Six of these hubs a year carry the rubber tyres of a guidewire feeder; the tyre has a 23 mm bore and is 12 mm wide, and its outer side lies 20 mm from the hub's inner end, which is the datum. One hub goes on a motor shaft that reaches only 12.8 mm in, the other on a plain idler shaft that passes right through; both shafts are 6 mm, with a flat 0.5 mm deep that they share from 1 to 7.5 mm. The inner end meets an 8 mm sleeve or a narrow wave washer, the wire presses on the tyre with 25 N, and the motor can give 0.4 N m.

One hub has to suit both shafts, so the drive must sit where their flats overlap. I place an M4 set screw 3.75 mm from the inner end. Its thread spans 1.75 to 5.75 mm, inside both flats.

The piece is turned from 6061 aluminium in one form for both places. The bore is reamed to 6 H7 right through, because play here would show as runout at the wire.

The hub beside the tyre is 17 mm across. That is the flat's 2.5 mm plus a 6 mm screw, doubled, so the screw ends flush. The tyre seat is 23 mm across and 12 mm long, and it is knurled so that the rubber keys to it.

A nose 8 mm across and 0.5 mm high on the inner end matches the sleeve, so the end thrust goes into the sleeve and nothing wider touches.

The part in CadQuery (millimetres):

```python
"""Roller core."""

import cadquery as cq

M4 = 4
EDGE = 0.3  # broken edges and lead-ins
SHAFT_D = 6
TREAD_W = 12
CORE_D = 23
ROLLER_L = 20
HUB_D, NOSE_D, NOSE_H, ROLLER_SCREW_Z = 17, 8, 0.5, 3.75

# the only face that meets the sleeve or the wave washer
nose = cq.Workplane("XY").circle(NOSE_D / 2).extrude(NOSE_H)
hub = (
    cq.Workplane("XY", origin=(0, 0, NOSE_H))
    .circle(HUB_D / 2)
    .extrude(ROLLER_L - NOSE_H)
    .faces("<Z")
    .edges()
    .chamfer(EDGE)
)
# knurled and primed for the tread
rim = cq.Workplane("XY", origin=(0, 0, ROLLER_L)).circle(CORE_D / 2).extrude(-TREAD_W)
bore = cq.Workplane("XY").circle(SHAFT_D / 2).extrude(ROLLER_L)  # 6 H7
screw = cq.Workplane("XZ", origin=(0, 0, ROLLER_SCREW_Z)).circle(M4 / 2).extrude(-HUB_D)

core = (
    nose.union(hub)
    .union(rim)
    .cut(bore)
    .edges("%CIRCLE")
    .edges(cq.selectors.RadiusNthSelector(0))
    .chamfer(EDGE)
    .cut(screw)
)

result = core
```
